- Outer skin for the left side of a delivery robot's tower, with no visible fixings. 3,000 a year.
- Datum: floor under the robot's middle; x counts outward, y rearward.
- Frame: aluminium sheet, outer face at x 169. Its keyholes take collared studs from y, z: (−12, 660), (−12, 310), (−12, 900), (−165, 278), (−150, 930), (172, 400), (172, 770). The collars seat at x 170. The first slot fits closely; the others leave 1 mm up and down.
- Neighbours: outer face flush at x 202, turning into 68 mm corners centred at x 134, y ±167. Next shells start at y 183 and, up to z 335, at y −183. The upper door slides past 2.5 mm outside the front edge, its own edge at y −180. Cap at z 954; open slot below z 248.
- A door arm slides behind the front edge, out to x 190.1.
- A steel strip, 25 mm wide and 4.76 mm thick, is stuck inside with 1 mm foam tape from y −167 to −142, z 296 to 912.
- Load: hands and luggage, 60 N. Rooms from 10 to 35 °C.

To show no screws, the shell hangs on studs driven into its own posts. It is moulded in ABS, 3 mm thick, and painted.

Seven posts, 7 mm across at the foot, span the 29 mm from the wall to the studs' collars. Being that slender, each has three gussets. Their holes stop at the wall's inner face, so the outside stays whole.

The close slot at z 660 sets the height. Over the 382 mm down to the lowest stud, ABS outgrows aluminium by about 0.5 mm in 25 degrees, which the other slots' 1 mm allows.

The door's arm leaves no room for posts along most of the front edge. There the shell stays shallow, ending at x 192.6, 2.5 mm clear of the arm, and relies on the taped strip for stiffness. Three of the five level ribs stop short to make room for it. Bare steel wouldn't keep the lip off the moving arm in a hard push: with 60 N midway between the end studs, 652 mm apart, the strip alone bows 60 × 652³ / (48 × 210,000 × 225) = 7.3 mm, and the ABS helps little. So the strip's designer is asked for a 1.5 mm self-adhesive facing of slippery polyethylene (UHMW-PE) over the whole side toward the arm: 1.7 mm clear at rest, it meets the arm 0.8 mm before the lip would and lets it slide. A 2.5 mm return lip stiffens the front and rear edges and gives the seams a clean face.

The part in FreeCAD (millimetres):

```python
"""Left side shell. It lies at negative x: the brief's x, counted outward, is -x here."""

import math
import FreeCAD as App
import Part
from FreeCAD import Vector

X = Vector(1, 0, 0)
Y = Vector(0, 1, 0)
Z = Vector(0, 0, 1)


def tan(degrees):
    return math.tan(math.radians(degrees))


FRAME = 3.04
SHEET = 1.52
SKIN = 3
WALL = 2.5
RIB = 1.3
BOSS_D = 7
PILOT_D = 2.8
CORNER_X, CORNER_Y, TOWER_R = 134, 167, 68  # centres and radius of the corners: 404 x 470
TOWER_BOTTOM, TOWER_TOP, SEAM_Y = 248, 952.5, 182.5
HEIGHT = 1000
FRAME_X = 166
FRAME_OUT = FRAME_X + FRAME
HANGERS = [(-12, 660), (-12, 310), (-12, 900), (-165, 278), (-150, 930), (172, 400), (172, 770)]  # y, z of the keyholes
STUD_COLLAR = 1
STIFFENER_W = 25
STIFFENER_ZS = (296, 912)
CARRIAGE_H = 10
CARRIER_X = FRAME_OUT + CARRIAGE_H  # inner face
CARRIER_OUT = CARRIER_X + SHEET
JOGGLE = 9.5
LIP_X = CARRIER_OUT + JOGGLE + 2.5  # edge of the side shells; the slippery facing asked for on the strip would meet the door's arm 0.8 sooner


def outward(x, y, z):
    """A place on the left side of the robot: its y points outward and its x to the rear."""
    return App.Placement(Vector(-x, y, z), App.Rotation(Z, 90))


def drafted(place, w, h, depth, angle):
    """A block that rises from a rectangle along the y of its place and narrows by its draft angle."""
    d = depth * tan(angle)
    block = Part.makeWedge(-w / 2, 0, -h / 2, -h / 2 + d, -w / 2 + d,
                           w / 2, depth, h / 2, h / 2 - d, w / 2 - d)
    return block.transformed(place.toMatrix())


def cones(places, d, length, angle):
    """Drafted posts that are d across at each place and grow outward."""
    return [Part.makeCone(d / 2, d / 2 + length * tan(angle), length, p.Base, -X) for p in places]


def pilots(places, d, depth):
    """Drafted core holes for thread-forming screws."""
    return cones(places, d + 0.1, depth, -0.55)


def tower_body(proud, z0, z1):
    r = TOWER_R + proud
    x, y = CORNER_X + r, CORNER_Y + r
    body = Part.makeBox(2 * x, 2 * y, z1 - z0, Vector(-x, -y, z0))
    return body.makeFillet(r, [e for e in body.Edges if e.BoundBox.ZLength > 1])


def gussets(places, length, width):
    """Ribs that grow along the y of each place, and widen toward its x."""
    t0 = RIB / 2
    t1 = t0 + length * tan(0.55)
    rib = Part.makeWedge(0, 0, -t0, -t1, 0,
                         BOSS_D / 2 - 0.5, length, t0, t1, width)
    return [rib.transformed(p.toMatrix()) for p in places]


zs, middle = (TOWER_BOTTOM, TOWER_TOP), (TOWER_BOTTOM + TOWER_TOP) / 2
feet = [outward(FRAME_OUT + STUD_COLLAR, y, z) for y, z in HANGERS]
reach, inside = CORNER_X + TOWER_R - FRAME_OUT - STUD_COLLAR, tower_body(-SKIN / 2, *zs)

# ends short of both edges, which leaves a return lip at each
room = tower_body(-SKIN, zs[0] - 2, zs[1] + 2).common(
    drafted(outward(LIP_X - 1, 0, middle), 2 * (SEAM_Y - WALL), HEIGHT, 20, 1))

shell = tower_body(0, zs[0] - 1, zs[1] + 1).common(
    drafted(outward(LIP_X, 0, middle), 2 * SEAM_Y, zs[1] - zs[0], 20, 1))
shell = shell.cut(room)

ribs = []
for z in (265, 420, 600, 760, 942):
    short = STIFFENER_W + 2 if STIFFENER_ZS[0] < z < STIFFENER_ZS[1] else 0
    ribs.append(drafted(outward(LIP_X + 1, short / 2, z), 2 * CORNER_Y - short, RIB + 0.3, 6.5, -1))
shell = shell.fuse(ribs).removeSplitter()

posts = cones(feet, BOSS_D, reach, 0.5)
posts += gussets([p * App.Placement(Vector(0, 3, 0), App.Rotation(Y, turn))
                  for p in feet for turn in (90, 270, 180 if p.Base.y > 0 else 0)], reach - 3, 16)
shell = shell.fuse([post.common(inside) for post in posts]).removeSplitter()
shell = shell.cut(pilots(feet, PILOT_D, reach - SKIN))

result = shell.removeSplitter()
Part.show(result)
```
